Design the flexible body of a 35 mm vacuum cup that lifts oily steel sheet, 0.6 to 0.8 mm thick. Heights are from the plane of the free lip.

It hangs on an aluminium spigot, 14 mm in diameter, which runs from a 16 mm shoulder at 16.3 mm down to 10.1 mm. A 0.4 mm fillet joins spigot and shoulder. Leave the lowest 1.4 mm of the spigot bare. A fixed support, 13 mm across, stands on the axis from 10.1 down to 5 mm; the sheet must rise to it under vacuum, and the body must spring back on venting. Before that, the lip must tilt by 10 degrees any way without the body touching the support.

Vacuum is -60 to -90 kPa. At the latter we want 63 N of lift and 37 N of sideways hold. Touchdown may take 5 N. There is 40 mm of room across. The support goes in from below afterwards. Yearly need: 20,000.

Sheet that tilts and rises 5 mm calls for a thin fold above a conical lip. Polyurethane rubber of 65 Shore A is pressed and cured directly on the spigot. The bond is 4.7 mm long, or 207 mm², so 63 N shears it at 0.3 MPa.

The hinges are 0.9 mm thick and should fold with under 3 N. The upper cone thickens toward the neck so that vacuum doesn't dish it, and six ribs beneath it keep the fold open to air. A 17.2 mm throat clears the support by 2.1 mm upright and about 1 mm at full tilt.

Under the lip, 12 inner and 18 outer blocks grip while 0.6 mm grooves drain the oil. The smooth band outside them is formed wholly by the mandrel, so no parting line crosses it.

Under a 35 mm lip, a band that starts at 30.4 mm diameter gives 65 N at best. The lip draws in under load, so I expect about 54 N of that: 9 N short of the 63 N asked. So the lip is 37 mm across, 2 mm over the cup's nominal size. At full tilt it reaches 19.8 mm from the axis and so keeps within the 40 mm of room; a 38 mm lip would reach 20.3 mm. The band starts at 33.4 mm, which leaves it 1.2 mm wide instead of 1.7. That gives 79 N at best and, with the same share lost, about 65 N, only 2 N more than asked. Lift and sideways hold must be tested.

The model, in CadQuery:

```python
"""Bellows cup."""

from math import cos, radians, sin, tan
import cadquery as cq

SEAT_Z = 20.8
FLANGE_T = 3.3
HUB_H = 1.2  # SEAT_Z less FLANGE_T and HUB_H is the height of the spigot's shoulder
SPIGOT_D = 14
SPIGOT_ROOT_R = 0.4
FLANGE_Z = SEAT_Z - FLANGE_T
NECK_Z = FLANGE_Z - HUB_H
LIP_D, LIP_SLOPE, LIP_EDGE_R = 37, 22.5, 0.4  # the lower cone shares this slope; a steeper one would shorten the fold
BEAD_W, BEAD_H, BEAD_R = 0.6, 2, 0.25
LIP_FOOT_Z = 1.7  # where the lip's cone meets the bead
WAIST_D, WAIST_R = 19, 0.4  # under the fold
FOLD_D, FOLD_Z, FOLD_T, FOLD_EDGE_R = 31.8, 8.2, 1.4, 0.2
SHELF_D, SHELF_BLEND = 28.4, 1
CONE_SLOPE = 34
NECK_D, NECK_BLEND = 16, 0.6
HINGE_WALL = 0.9  # waist, lower cone and the upper cone's edge; they fold with under 3 N
CREASE_R, THROAT_BLEND = 0.5, 0.4  # inside the fold and the waist
CEILING_SLOPE, CEILING_BLEND = 25, 1  # the upper cone thickens toward the neck, so that vacuum doesn't dish it
RIBS, RIB_R, RIB_H, RIB_START_D = 6, 0.4, 0.25, 20.4
RIB_ANGLE = -78  # of the first rib, from +x
INNER_RIBS_D = (18, 23)  # ribs under the upper cone keep an air way into the closed fold
TREAD_SLOPE, TREAD_DEPTH = 15, 0.5  # the lip thickens toward its root, against being drawn in under load
GROOVE_W, BLOCK_EDGE_R = 0.6, 0.2
INNER_BLOCKS, INNER_BLOCKS_D = 12, (18, 22.2)
OUTER_BLOCKS_D = (23.4, 32.2)  # the sealing band starts a groove further out, at 33.4, for the lift
SIPE_OFFSET, SIPE_ANGLE = 2.5, 7  # the slanted groove on each side of a rib
LIP_FOOT_R = LIP_D / 2 - BEAD_W
THROAT_D = WAIST_D - 2 * HINGE_WALL
CONE_TOP_Z = FOLD_Z + FOLD_T + (SHELF_D - NECK_D) / 2 * tan(radians(CONE_SLOPE))


def slope(angle):
    return tan(radians(angle))


def lip_z(r):
    """Height of the lip's upper side at radius r."""
    return LIP_FOOT_Z + (LIP_FOOT_R - r) * slope(LIP_SLOPE)


def tread_z(r):
    """Height of the cone in which the sealing band and the faces of the tread lie."""
    return (LIP_FOOT_R - r) * slope(TREAD_SLOPE)


def ceiling_z(r):
    """Height of the upper cone's underside at radius r."""
    return FOLD_Z + FOLD_T - HINGE_WALL + (SHELF_D / 2 - r) * slope(CEILING_SLOPE)


def half_section(corners):
    """A closed section in the XZ plane through corners (r, z) or (r, z, radius)."""
    points = [corner[:2] for corner in corners]
    section = cq.Sketch().polygon(points + points[:1])
    for r, z, radius in (corner for corner in corners if len(corner) == 3):
        section.reset().vertices(cq.selectors.NearestToPointSelector((r, z, 0))).fillet(radius)
    return cq.Workplane("XZ").placeSketch(section.reset())


def waist_corner():
    """Where the lip's cone meets the lower cone of the bellows."""
    r = WAIST_D / 2 + WAIST_R - WAIST_R / sin(radians(LIP_SLOPE))
    return r, lip_z(r)


def cup_outside():
    """Corners of the cup's outside, from the lip's edge up to the spigot's shoulder."""
    waist_r, waist_z = waist_corner()
    under_fold = waist_r + (FOLD_Z - waist_z) / slope(LIP_SLOPE)  # the lower cone mirrors the lip
    top = FOLD_Z + FOLD_T
    return [
        (LIP_D / 2, 0, LIP_EDGE_R), (LIP_D / 2, BEAD_H, BEAD_R), (LIP_FOOT_R, BEAD_H, BEAD_R), (LIP_FOOT_R, LIP_FOOT_Z),
        (waist_r, waist_z, WAIST_R),
        (under_fold, FOLD_Z, WAIST_R), (FOLD_D / 2, FOLD_Z, FOLD_EDGE_R), (FOLD_D / 2, top, FOLD_EDGE_R), (SHELF_D / 2, top, SHELF_BLEND),
        (NECK_D / 2, CONE_TOP_Z, NECK_BLEND), (NECK_D / 2, NECK_Z)]


def cup_inside():
    """Corners of the cup's inside, from the shoulder down the spigot to the sealing band."""
    spigot, neck, throat = SPIGOT_D / 2, NECK_D / 2, THROAT_D / 2
    waist_r, waist_z = waist_corner()
    throat_z = waist_z + HINGE_WALL / cos(radians(LIP_SLOPE)) + (throat - waist_r) * slope(LIP_SLOPE)
    crease = throat + (ceiling_z(throat) - throat_z) / (slope(LIP_SLOPE) + slope(CEILING_SLOPE))
    band = OUTER_BLOCKS_D[1] / 2 + GROOVE_W
    return [
        (spigot, NECK_Z, SPIGOT_ROOT_R), (spigot, ceiling_z(neck)), (neck, ceiling_z(neck), CEILING_BLEND),
        (crease, ceiling_z(crease), CREASE_R),
        (throat, throat_z, WAIST_R + HINGE_WALL), (throat, tread_z(throat) + TREAD_DEPTH, THROAT_BLEND),
        (band, tread_z(band) + TREAD_DEPTH), (band, tread_z(band)), (LIP_FOOT_R, 0)]


def tread_blocks():
    """Two rings of friction blocks under the lip; their grooves join up and drain the oil."""
    inner_middle, outer_middle = sum(INNER_BLOCKS_D) / 4, sum(OUTER_BLOCKS_D) / 4
    inner_length, outer_length = ((outer - inner) / 2 + GROOVE_W for inner, outer in (INNER_BLOCKS_D, OUTER_BLOCKS_D))
    rings = [half_section([(inner, tread_z(inner), BLOCK_EDGE_R), (outer, tread_z(outer), BLOCK_EDGE_R),
                           (outer, tread_z(outer) + 2 * TREAD_DEPTH), (inner, tread_z(inner) + 2 * TREAD_DEPTH)])
             .revolve(360, (0, 0, 0), (0, 1, 0))
             for inner, outer in ([d / 2 for d in ring] for ring in (INNER_BLOCKS_D, OUTER_BLOCKS_D))]
    sipes = [cq.Location((0, 0, 0), (0, 0, 1), RIB_ANGLE + i * 360 / RIBS)
             * cq.Location((outer_middle - GROOVE_W / 3, side * SIPE_OFFSET, 0), (0, 0, 1), -side * SIPE_ANGLE)
             for i in range(RIBS) for side in (1, -1)]
    inner_grooves = (
        cq.Workplane("XY")
        .polarArray(inner_middle, RIB_ANGLE, 360, INNER_BLOCKS)
        .rect(inner_length, GROOVE_W)
        .extrude(FOLD_Z)
    )
    outer_grooves = (
        cq.Workplane("XY")
        .polarArray(outer_middle, RIB_ANGLE + 180 / RIBS, 360, RIBS)
        .rect(outer_length, GROOVE_W)
        .extrude(FOLD_Z)
    )
    slanted_grooves = (
        cq.Workplane("XY")
        .pushPoints(sipes)
        .rect(outer_length + GROOVE_W / 2, GROOVE_W)
        .extrude(FOLD_Z)
    )
    return rings[0].union(rings[1]).cut(inner_grooves).cut(outer_grooves).cut(slanted_grooves)


def lip_rib():
    """A round-nosed rib along +x on the lip's cone; it runs out in the bead."""
    start = RIB_START_D / 2
    length = (LIP_D / 2 - BEAD_W / 2 - start) / cos(radians(LIP_SLOPE))
    along = cq.Plane(cq.Location((start, 0, lip_z(start)), (0, 1, 0), LIP_SLOPE))
    nose = RIB_R * cos(radians(45))
    return (
        cq.Workplane(along)
        .workplane(offset=RIB_H - RIB_R)
        .moveTo(-RIB_R, 0)
        .threePointArc((-nose, nose), (0, RIB_R))
        .lineTo(length, RIB_R)
        .lineTo(length, 0)
        .close()
        .revolve(360, (0, 0, 0), (1, 0, 0))
    )


def inner_rib():
    """A round-ended rib along +x under the upper cone."""
    start, end = (d / 2 for d in INNER_RIBS_D)
    length = (end - start) / cos(radians(CEILING_SLOPE))
    along = cq.Plane(cq.Location((start, 0, ceiling_z(start)), (0, 1, 0), CEILING_SLOPE))
    nose = RIB_R * cos(radians(45))
    return (
        cq.Workplane(along)
        .workplane(offset=RIB_R - RIB_H)
        .moveTo(-RIB_R, 0)
        .threePointArc((-nose, nose), (0, RIB_R))
        .lineTo(length, RIB_R)
        .threePointArc((length + nose, nose), (length + RIB_R, 0))
        .close()
        .revolve(360, (0, 0, 0), (1, 0, 0))
    )


section, blocks, ribs = half_section(cup_outside() + cup_inside()), tread_blocks(), [lip_rib(), inner_rib()]
cup = section.revolve(360, (0, 0, 0), (0, 1, 0)).union(blocks)
for i in range(RIBS):
    for rib in ribs:
        cup = cup.union(rib.rotate((0, 0, 0), (0, 0, 1), RIB_ANGLE + i * 360 / RIBS))

result = cup
```
